Fixed foot of a palletizing robot, between its pedestal and its swing reducer. Datum: underside and swing axis, x forward.

- Pedestal: four faced seats, 128 × 118 mm, centred at (±275, ±250); M20 bolts at (±258, ±274) and (±305, ±238); 16 mm pins at (308, 280) and (-308, -280). Its top is 1,100 mm long in x and 1,000 wide.
- Reducer: 490 mm flange at height 200, spigot 420 reaching 20 down, 24 M12 on a 456 circle.
- Cables enter from behind and need a free loop under the reducer, so that 1.1 m of them can twist.
- Connector panel: 480 behind the axis, over an opening of 372 × 126.
- Swing stop: a 40 mm thick finger that rocks 23° either way on a 25 mm pin, 305 behind the axis and 55 up.
- Grease outlet: an 8 mm way down from the reducer's flange at (0, 228), with an M10 plug on the left.
- Zeroing pin: 10 mm, dropped through the swing table at (-190, -252) into the base at height 200.
- Also carried: a zone switch and its guard at height 200, 410 behind the axis; the cables' clamp at height 30, 115 behind it; two M6 earth screws, at (-115, 98) inside and (245, -222) outside.
- Loads: 22 kN m overturning, 9,750 N m twist.
- Dusty hall; 600 a year.

The overturning moment enters through a ring at height 200 and must leave through four corner seats, while the middle stays open for cables. A closed box does both, and with its hollow inside it is a sand casting round cores, in grey iron.

Walls are mostly 12 mm, and a cast floor closes the box below. Eight ribs stand under the reducer's seat. The four that point at the corner seats, at 42° and 138° to either side, are 40 mm thick; the others are 20. Stress is estimated below 40 MPa, still to be tested.

Only the four pads touch the pedestal. They stand 6 mm proud, so milling underneath is limited to them and the base cannot rock on its middle.

The stop's pocket is 42 mm wide for the 40 mm finger. Its walls lie along the finger at 23° to either side, and a deep boss backs them up. A hole drains the pocket.

The part in build123d (millimetres):

```python
"""Base."""

import math
from collections import namedtuple
from functools import cache
from build123d import *

Drilling = namedtuple("Drilling", "plane points d z0 z1 tap thread ream", defaults=(0, 0, False))
Seat = namedtuple("Seat", "plane d z0 z1 cored points island fit", defaults=(0, ((0, 0),), 0, False))
Facing = namedtuple("Facing", "plane at w h z0 z1 corner", defaults=(12,))
Screws = namedtuple("Screws", "m length points head face")  # the head bears at z = head, the thread starts at z = face
Reducer = namedtuple("Reducer", "case carrier bore shield", defaults=((),))  # the end shield carries the input's far journal: from, to, windows (diameter, places)
UP = Plane.XY
LEFT = Plane((0, 0, 0), (1, 0, 0), (0, 1, 0))
RIGHT = Plane.XZ
AHEAD = Plane.YZ
CENTRE = ((0, 0),)


def polar(r, angle):
    return (r * math.cos(math.radians(angle)), r * math.sin(math.radians(angle)))


def circle(d, count, start=0):
    return tuple(polar(d / 2, start + 360 * k / count) for k in range(count))


def grid(xs, ys):
    return tuple((x, y) for x in xs for y in ys)


PITCH = {3: 0.5, 4: 0.7, 5: 0.8, 6: 1, 8: 1.25, 10: 1.5, 12: 1.75, 16: 2, 20: 2.5}
TAP_DRILL = {3: 2.5, 4: 3.3, 5: 4.2, 6: 5, 8: 6.8, 10: 8.5, 12: 10.2, 16: 14, 20: 17.5}
CLEAR = {3: 3.4, 4: 4.5, 5: 5.5, 6: 6.6, 8: 9, 10: 11, 12: 13.5, 16: 17.5, 20: 22}
DRAFT = 1
STOCK = 3
LEAD_IN = 0.5
GASKET = 2
SQUEEZED = 0.8
PLUG_SEAT, PLUG_SUNK = 24, 2  # the spot face under a drain plug's sealing ring
MOUNT_D, MOUNT_H = 28, 3  # cast boss round a tapped hole
DRILL_POINT = 118
HEAVY_WASHER_T = 4  # DIN 6340
ZERO_MARK = (3, 2)
STAND_PLATE = 20
SEAT_DEPTH = 2
BASE_FOOT, BASE_BLOCK, BASE_SPINE, BASE_BOX = (200, 335, 305, 32), (-220, 220, 298, 160), (-400, 300, 200, 156), (-480, -345, 236, 198)  # x from, x to, half width, height
BASE_WALL, BASE_NECK, BASE_TOP, BASE_BORE = 12, 504, 200, 400
BASE_SOLE, BASE_PAD, BASE_PADS, PANEL_WINDOW = 6, (116, 106), grid((-275, 275), (-250, 250)), (186, 36, 162)  # window: half width, sill, lintel
BASE_FLOOR, BASE_RIBS = 17, ((0, 20), (42, 40), (90, 20), (138, 40), (180, 20))  # ribs under the reducer's seat, to either side: angle, thickness
BOX_MOUNTS, BLOCK_MOUNTS, MOUNT_PAD = grid((-434,), (72, 132)), grid((146,), (55, 125)), (46, 145)
DRAIN_Z = 176
DRAIN_R = 228
GREASE_WAY = 8
BASE_WASHER = (21, 37, 3)
NUT_SEAT = (40, 30)
BASE_BOLTS = Screws(20, 90, grid((-258, 258), (-274, 274)) + grid((-305, 305), (-238, 238)), SEAT_DEPTH - STAND_PLATE - BASE_WASHER[2], NUT_SEAT[1] + BASE_WASHER[2])
BASE_PIN, BASE_PINS = (16, 22, 12, 12, 3.5), ((308, 280), (-308, -280))  # DIN 6321: head and shank, each diameter and length; the flattened pin's land
MASTER_R, MASTER_ANGLE, MASTER_POST = 316, -127, 38  # at J1's zero a 10 mm pin drops through the table's rim into a post on the base
TABLE_Z = 307
TABLE_BORE = 200
SWING_REDUCER = Reducer(((420, 180, BASE_TOP), (490, BASE_TOP, 272), (420, 272, 302)), ((370, 182, TABLE_Z), (TABLE_BORE, TABLE_Z, 317)), 124)
SWING_CASE_SCREWS = Screws(12, 90, circle(456, 24, 7.5), 272, BASE_TOP)
PANEL_X, PANEL, PANEL_Z = BASE_BOX[0], (444, 172, 4), 100
PANEL_BACK = PANEL_X - SQUEEZED * GASKET
PANEL_FACE = PANEL_BACK - PANEL[2]
PANEL_SCREWS = Screws(6, 16, grid((-208, 208), (30, 100, 170)) + grid((0,), (25, 175)), PANEL_FACE, PANEL_X)
TOOTHED_WASHER = (6.4, 11, 0.7)
FLOOR_PAD, FLOOR_PAD_X = (30, 230, 30), -115  # for the harness's clamp and the earth wire
BOND_SCREW, BONDS = Screws(6, 10, CENTRE, 1 + TOOTHED_WASHER[2], 0), ((FLOOR_PAD_X, 98, FLOOR_PAD[2]), (245, -222, BASE_FOOT[3]), (245, -400, SEAT_DEPTH))
GUARD = (200, 70, 100, 4)
GUARD_X = -410
GUARD_SCREWS = Screws(8, 16, grid((GUARD_X,), (-125, 125)), BASE_TOP + GUARD[3], BASE_TOP)
SWITCH_SCREWS = Screws(5, 16, grid((GUARD_X,), (12, 78)), BASE_TOP + 6, BASE_TOP)
SWING_STOP, STOP_X, STOP_PIVOT, STOP_TILT = (60, 44, 248, 40), -305, 55, 23  # widths at root and tip, length, thickness
STOP_LIP, STOP_FLARE, STOP_POCKET, STOP_PIN = 92, 58, 42, (25, 90)  # the pocket backs the stop up to its lip and opens wider above it
STOP_BOSS, STOP_BOSS_SIDE = (-352, -254), ((56, 0), (56, 45, 20), (98, 108, 20), (142, 146), (142, 156))  # x from, x to; half width, height
KEEPER_SCREW = Screws(8, 16, ((0, STOP_PIVOT + 20),), STOP_BOSS[0] - HEAVY_WASHER_T, STOP_BOSS[0])  # its washer laps the end of the stop's pin
CLAMP_BAR = (88, 20, 20)
BAR_SCREWS = Screws(5, 25, grid((-38, 38), (0,)), CLAMP_BAR[2], 0)
BASE_BAR_SCREWS = BAR_SCREWS._replace(points=grid((-77, 77), (0,)))


def on(plane, z=0, angle=0, at=(0, 0), flip=False):
    """A place along the z of a plane."""
    return plane.location * Pos(*at, z) * Rot(0, 0, angle) * Rot(180 * flip, 0, 0)


def moved(plane, x=0, y=0, z=0):
    return Plane(plane.origin + Vector(x, y, z), plane.x_dir, plane.z_dir)


def rod(d, z0, z1, plane=UP, at=(0, 0)):
    return Solid.make_cylinder(d / 2, abs(z1 - z0), Plane(on(plane, min(z0, z1), at=at)))


def block(w, h, z0, z1, plane=UP, at=(0, 0), corner=0):
    with BuildSketch(Plane(on(plane, min(z0, z1), at=at))) as outline:
        RectangleRounded(w, h, corner) if corner else Rectangle(w, h)
    return Solid.extrude(outline.sketch.face(), plane.z_dir * abs(z1 - z0))


def rounded(corners):
    """A face from corners (x, y) or (x, y, radius)."""
    ends = []
    for before, here, after in zip(corners[-1:] + corners[:-1], corners, corners[1:] + corners[:1]):
        p, r = Vector(*here[:2]), here[2] if len(here) > 2 else 0
        a, b = (Vector(*before[:2]) - p).normalized(), (Vector(*after[:2]) - p).normalized()
        half = math.radians(a.get_angle(b)) / 2
        ends.append((p + a * (r / math.tan(half)), p + (a + b).normalized() * (r / math.sin(half) - r), p + b * (r / math.tan(half))) if r else (p, p, p))
    edges = []
    for arc, following in zip(ends, ends[1:] + ends[:1]):
        edges += [Edge.make_three_point_arc(*arc)] if arc[0] != arc[2] else []
        edges.append(Edge.make_line(arc[2], following[0]))
    face = Face(Wire(edges))
    return face if face.normal_at().Z > 0 else rounded(corners[::-1])


def prism(corners, z0, z1, plane=UP):
    return Solid.extrude(on(plane, z0) * rounded(corners), plane.z_dir * (z1 - z0))


def spun(corners, plane=UP):
    """Corners (radius, z) revolved about the plane's z."""
    return plane.location * Solid.revolve(Plane.XZ * rounded(corners), 360, Axis.Z)


def oblong(x0, x1, y0, y1, r):
    return ((x0, y0, r), (x1, y0, r), (x1, y1, r), (x0, y1, r))


def drafted(corners, z0, z1, edge=0, plane=RIGHT):
    """A cast block that draws from the parting at z = 0 down to z0 and up to z1, its far edges rounded."""
    with BuildPart() as cast:
        for z in (z for z in (z0, z1) if z):
            half = Solid.extrude_taper(rounded(corners), (0, 0, abs(z)), DRAFT)
            half = half.fillet(edge, half.faces().sort_by(Axis.Z)[-1].edges()) if edge else half
            add(half if z > 0 else half.mirror(Plane.XY))
    return plane.location * cast.solid()


def boss(d, z0, z1, edge=0, plane=RIGHT, at=(0, 0)):
    """A round cast boss, d across at the parting."""
    r = lambda z: d / 2 - abs(z) * math.tan(math.radians(DRAFT))
    waist = [(r(0), 0)] if z0 < 0 < z1 else []
    return spun([(0, z0), (r(z0), z0, edge * (z0 < 0)), *waist, (r(z1), z1, edge * (z1 > 0)), (0, z1)], Plane(on(plane, at=at)))


def tapped(screws, plane=UP):
    pitch = PITCH[screws.m]
    thread = math.ceil(screws.length - abs(screws.head - screws.face) + 1.5 * pitch)
    depth = math.ceil(thread + 2 * pitch)
    return [Drilling(plane, screws.points, TAP_DRILL[screws.m], screws.face, screws.face - math.copysign(depth, screws.head - screws.face), screws.m, thread)]


def port(plane, points, z0, z1):
    """Grease way with an M10 mouth."""
    return Drilling(plane, points, TAP_DRILL[10], z0, z1, 10, 12)


def plug_port(plane, points, z0, z1):
    """Grease outlet in a rough or curved wall, spot-faced for its plug."""
    return [Seat(plane, PLUG_SEAT, z0 + 1, z0 - PLUG_SUNK, points=points), port(plane, points, z0 - PLUG_SUNK, z1)]


def radial(plane, angle, z):
    """A plane whose z points away from another's axis."""
    return Plane(on(plane, z, angle) * on(AHEAD))


def zero_mark(plane, angle, z, r):
    """A witness mark on a rim; the two across a joint line up at its zero."""
    return Drilling(radial(plane, angle, z), CENTRE, ZERO_MARK[0], r, r - ZERO_MARK[1])


def mounts(points, face, m=8, thread=12):
    """Tapped holes for clips and the user's equipment in a flank; face is positive on the right."""
    return Drilling(RIGHT, points, TAP_DRILL[m], face, face - math.copysign(thread + 4, face), m, thread)


def dowelled(plane, points, z0, z1, d=10):
    return Drilling(plane, points, d, z0, z1, ream=True)


def removed(cut):
    """The metal that a machined feature takes away."""
    if isinstance(cut, Facing):
        return [block(cut.w, cut.h, cut.z0, cut.z1, cut.plane, cut.at, cut.corner)]
    r, depth = cut.d / 2, abs(cut.z1 - cut.z0)
    if isinstance(cut, Drilling):
        mouth = [(cut.tap / 2, 0), (cut.tap / 2, cut.thread), (r, cut.thread)] if cut.tap else [(r, 0)]
        section = [(0, 0), *mouth, (r, depth), (0, depth + r / math.tan(math.radians(DRILL_POINT / 2)))]
    elif cut.island:
        inner = cut.island / 2
        mouth = [(inner, LEAD_IN), (inner - LEAD_IN, 0)] if cut.fit else [(inner, 0)]
        section = [*mouth, (r, 0), (r, depth), (inner, depth)]
    else:
        section = [(0, 0), *([(r + LEAD_IN, 0), (r, LEAD_IN)] if cut.fit else [(r, 0)]), (r, depth), (0, depth)]
    tool = spun(section)
    return [on(cut.plane, cut.z0, at=p, flip=cut.z1 < cut.z0) * tool for p in cut.points]


def take(*solids):
    add(list(solids), mode=Mode.SUBTRACT)


def machine(cuts):
    for drilled in (False, True):
        if tools := [tool for cut in cuts if isinstance(cut, Drilling) == drilled for tool in removed(cut)]:
            take(*tools)


def centred(w, h, r=0, at=(0, 0)):
    return oblong(at[0] - w / 2, at[0] + w / 2, at[1] - h / 2, at[1] + h / 2, r)


STOP_PLANE, DRAIN = moved(AHEAD, STOP_X, 0, STOP_PIVOT), moved(UP, y=DRAIN_R)
MASTER_AT = polar(MASTER_R, MASTER_ANGLE)
BASE_CLAMP_PLANE = Plane(on(UP, FLOOR_PAD[2], 90, (FLOOR_PAD_X, 0)))
BASE_CUTS = [
    *[Facing(UP, at, BASE_PAD[0] + 4, BASE_PAD[1] + 4, -STOCK - 1, 0) for at in BASE_PADS],
    Seat(UP, BASE_NECK + 10, BASE_TOP + STOCK + 1, BASE_TOP, BASE_BORE - 20),
    Facing(UP, (GUARD_X, 0), 110, 340, BASE_TOP + STOCK + 1, BASE_TOP),
    Seat(UP, SWING_REDUCER.case[0][0], BASE_TOP, 178, BASE_BORE - 12, fit=True),
    *tapped(SWING_CASE_SCREWS), *tapped(GUARD_SCREWS), *tapped(SWITCH_SCREWS), Drilling(UP, ((GUARD_X, 45),), 12, BASE_TOP, BASE_TOP - 24),
    Seat(UP, NUT_SEAT[0], BASE_FOOT[3] + 1, NUT_SEAT[1], points=BASE_BOLTS.points), Drilling(UP, BASE_BOLTS.points, CLEAR[BASE_BOLTS.m], NUT_SEAT[1], -1), dowelled(UP, BASE_PINS, 0, BASE_FOOT[3] + 2, BASE_PIN[0]),
    Seat(UP, MASTER_POST + 6, BASE_TOP + STOCK + 1, BASE_TOP, points=(MASTER_AT,)), dowelled(UP, (MASTER_AT,), BASE_TOP, BASE_TOP - 24), zero_mark(UP, MASTER_ANGLE, BASE_TOP - 6, MASTER_R + MASTER_POST / 2),
    Drilling(DRAIN, CENTRE, GREASE_WAY, BASE_TOP, DRAIN_Z - 5), *plug_port(LEFT, ((0, -DRAIN_Z),), BASE_NECK / 2, DRAIN_R - 5),
    dowelled(STOP_PLANE, CENTRE, STOP_BOSS[0] - STOP_X, STOP_BOSS[0] - STOP_X + STOP_PIN[1] + 0.5, STOP_PIN[0]), *tapped(KEEPER_SCREW, AHEAD),
    Drilling(UP, ((STOP_X, 0),), 10, BASE_SOLE, STOP_PIVOT / 2),  # the pocket drains
    *tapped(BASE_BAR_SCREWS, BASE_CLAMP_PLANE), *[cut for at in BONDS[:2] for cut in tapped(BOND_SCREW, moved(UP, *at))],
    Facing(AHEAD, (0, PANEL_Z), 480, 212, PANEL_X - 7, PANEL_X), *tapped(PANEL_SCREWS, AHEAD),
    *[mounts(points, way * (side[2] + MOUNT_H), thread=thread) for way in (1, -1) for points, side, thread in ((BOX_MOUNTS, BASE_BOX, 16), (BLOCK_MOUNTS, BASE_BLOCK, 14))]]
BASE_PARTING = UP.offset(BASE_SOLE)


@cache
def base_body():
    rear_foot = (-BASE_FOOT[1], -BASE_FOOT[0], *BASE_FOOT[2:])
    with BuildPart() as body:
        for (x0, x1, half, height), rear_stock in ((BASE_FOOT, 0), (rear_foot, 0), (BASE_BLOCK, 0), (BASE_SPINE, 0), (BASE_BOX, 6)):
            add(drafted(oblong(x0 - rear_stock, x1, -half, half, 18), 0, height - BASE_SOLE, 6, BASE_PARTING))
        add([drafted(centred(*BASE_PAD, 16, at), -BASE_SOLE - STOCK, 0, plane=BASE_PARTING) for at in BASE_PADS])
        add(boss(BASE_NECK + 6, 0, BASE_TOP + STOCK - BASE_SOLE, 0, BASE_PARTING))
        add(drafted(centred(90, 320, 15, (GUARD_X, 0)), 0, BASE_TOP + STOCK - BASE_SOLE, 0, BASE_PARTING))
        add(boss(MASTER_POST + 1, 0, BASE_TOP + STOCK + 1 - BASE_BLOCK[3], 0, UP.offset(BASE_BLOCK[3] - 1), MASTER_AT))
        for ((x, _), _), side in ((BOX_MOUNTS, BASE_BOX), (BLOCK_MOUNTS, BASE_BLOCK)):
            add(drafted(centred(MOUNT_PAD[0], 2 * (side[2] + MOUNT_H), 5, (x, 0)), 0, MOUNT_PAD[1], 0, BASE_PARTING))
    return body.part


def both_sides(half):
    """A symmetrical outline from its right half."""
    return (*half, *((-x, *rest) for x, *rest in half[::-1]))


def stop_pocket():
    """Its walls lie along the swing stop as that is tipped to either side."""
    root, rim = SWING_STOP[0] / 2, BASE_SPINE[3] - STOP_PIVOT
    heel, lip = [tuple(Vector(root, along).rotate(Axis.Z, -STOP_TILT))[:2] for along in (0, STOP_LIP)]
    mouth = lip[0] + (rim - lip[1]) * math.tan(math.radians(STOP_FLARE))
    with BuildPart() as pocket:
        add(prism(both_sides((heel, (*lip, 20), (mouth, rim))), -STOP_POCKET / 2, STOP_POCKET / 2, STOP_PLANE))
        add(rod(SWING_STOP[0] + 8, -STOP_POCKET / 2, STOP_POCKET / 2, STOP_PLANE))
        add(drafted(centred(STOP_POCKET + 6, 2 * mouth + 10, 4, (STOP_X, 0)), 0, 50, plane=UP.offset(BASE_SPINE[3])))
    return pocket.part


@cache
def base_cores():
    half, sill, lintel = PANEL_WINDOW
    waist, bore = UP.offset(BASE_FLOOR + 10), BASE_BORE / 2
    with BuildPart() as core:
        add(drafted(oblong(PANEL_X - 110, PANEL_X + 50, -half, half, 12), -30, lintel + 1 - BASE_SOLE, 8, BASE_PARTING))
        take(block(2 * half + 2, 2 * sill, PANEL_X - 2 * STOCK, PANEL_X + 51, AHEAD))
        for x0, x1, half, height in (BASE_BLOCK, BASE_SPINE, BASE_BOX):
            side = half - BASE_WALL - 20 * (x0 == PANEL_X)
            add(drafted(oblong(x0 + BASE_WALL, x1 - BASE_WALL, -side, side, 20), -10, height - BASE_WALL - waist.origin.Z, 8, waist))
        take(block(44, 290, BASE_TOP - 22, BASE_TOP, at=(GUARD_X, 0), corner=12))  # thicker roof under the zone switch
        take(*[Rot(0, 0, a) * prism(oblong(bore + 2, bore + 130, -t / 2, t / 2, 9), 0, BASE_TOP) for angle, t in BASE_RIBS for a in {angle, -angle % 360}])
        take(prism(both_sides(STOP_BOSS_SIDE), *STOP_BOSS, AHEAD))
        take(*[block(MOUNT_D, 56, 0, BASE_TOP, at=(BLOCK_MOUNTS[0][0], way * BASE_BLOCK[2]), corner=10) for way in (1, -1)])  # keeps the tapped holes blind
        take(*[block(MOUNT_D, MOUNT_D, z0, z1, at=(PANEL_X + MOUNT_D / 2, 0), corner=10) for z0, z1 in ((0, sill), (lintel + 2, BASE_TOP))])
        add(boss(BASE_BORE, 0, BASE_TOP + 60, 0, waist))
        take(block(*FLOOR_PAD[:2], 0, FLOOR_PAD[2], at=(FLOOR_PAD_X, 0), corner=10))
    return [core.part, stop_pocket()]


body = base_body()
cores = base_cores()
cuts = BASE_CUTS

with BuildPart() as piece:
    add(body)
    for core in cores:
        take(core)
    machine(cuts)

result = piece.part
```
